A parade cart's cockpit needs a flat top, 20 a year. It closes a 2 mm steel cowl that is 1,444 wide outside and open to the rear. From the cowl's outer front face on the centre line, three posts with 36 x 36 heads support it 277 back, at 700 right, 700 left and 340 left. A dummy gun of about 15 kg stands over that last post, with a stay 57 back. Underneath, 230 to the right, a 60 wide steel arm is attached that reaches back to steady the steering column. A mains inlet for a 22 mm panel hole sits 117 back and 560 left. The driver's hands touch the edges.

The top must tie cowl, posts, gun and steering arm together, so it is mild steel that can be welded to all of them. One flat 3 mm sheet, laser cut, does it: thicker than the cowl, because the gun and the arm load it from above and below.

It is 1,444 wide, flush with the cowl's outside, and 295 deep, so that its rear edge ends flush with the post heads (277 + 18). The inlet gets a 22.3 mm hole. Corners are rounded to 4, and the outline is brushed to a 0.3 edge break for the driver's hands. The rear edge is free for 1,040 between two posts, stiffened only by the arm, so it isn't a place to sit.

CAD program (FreeCAD, mm):

```python
"""Dash. X runs forward from the cart's rear axle, so that the cowl's outer front face lies at x = 3017.

Y runs left from the centre line, and the sheet's underside lies on z = 0.
"""

import FreeCAD as App
import Part
from FreeCAD import Vector


def oblong(x0, y0, x1, y1):
    return [(x0, y0), (x1, y0), (x1, y1), (x0, y1)]


EDGE_BREAK, OPEN_HOLE = 0.3, 50  # brushed onto the cart's open cut edges
CART_X, HALF_DECK, SHEET_T = (-985, 3015), 720, 2
COWL_Z = (525, 940)
DASH_T = 3
DASH_TOP = COWL_Z[1] + DASH_T
GUN_Y = 340
DASH_POSTS = [(2740, y) for y in (20 - HALF_DECK, HALF_DECK - 20, GUN_Y)]
BUTTON_HOLE = 22.3  # IEC 60947-5-1
INLET_AT = (2900, 560, DASH_TOP)


def prism(points, thickness):
    corners = [Vector(x, y, 0) for x, y in points]
    return Part.Face(Part.makePolygon(corners + corners[:1])).extrude(Vector(0, 0, thickness))


def plate(thickness, outline, *holes, corner=0, windows=()):
    """A flat piece on z = 0. The outline is a list of corners, or a diameter; each of holes is a diameter and its places."""
    if isinstance(outline, list):
        part = prism(outline, thickness)
    else:
        part = Part.makeCylinder(outline / 2, thickness)
    if corner:
        uprights = [e for e in part.Edges if abs(e.CenterOfMass.z - thickness / 2) < 0.001]
        part = part.makeFillet(corner, uprights)
    for window in windows:
        part = part.cut(prism(window, thickness))
    for d, places in holes:
        for x, y in places:
            part = part.cut(Part.makeCylinder(d / 2, thickness, Vector(x, y, 0)))
    return part


def dressed(sheet, thickness=SHEET_T):
    """A large sheet with its outline and windows broken on both faces; small holes are covered by what goes through them."""
    rims = [e for e in sheet.Edges if abs(e.CenterOfMass.z - thickness / 2) > 0.001]
    return sheet.makeChamfer(EDGE_BREAK, [e for e in rims if not e.isClosed() or 2 * e.Curve.Radius > OPEN_HOLE])


edge = HALF_DECK + SHEET_T

result = dressed(plate(DASH_T, oblong(DASH_POSTS[0][0] - 18, -edge, CART_X[1] + SHEET_T, edge), (BUTTON_HOLE, [INLET_AT[:2]]), corner=4), DASH_T)
Part.show(result)
```
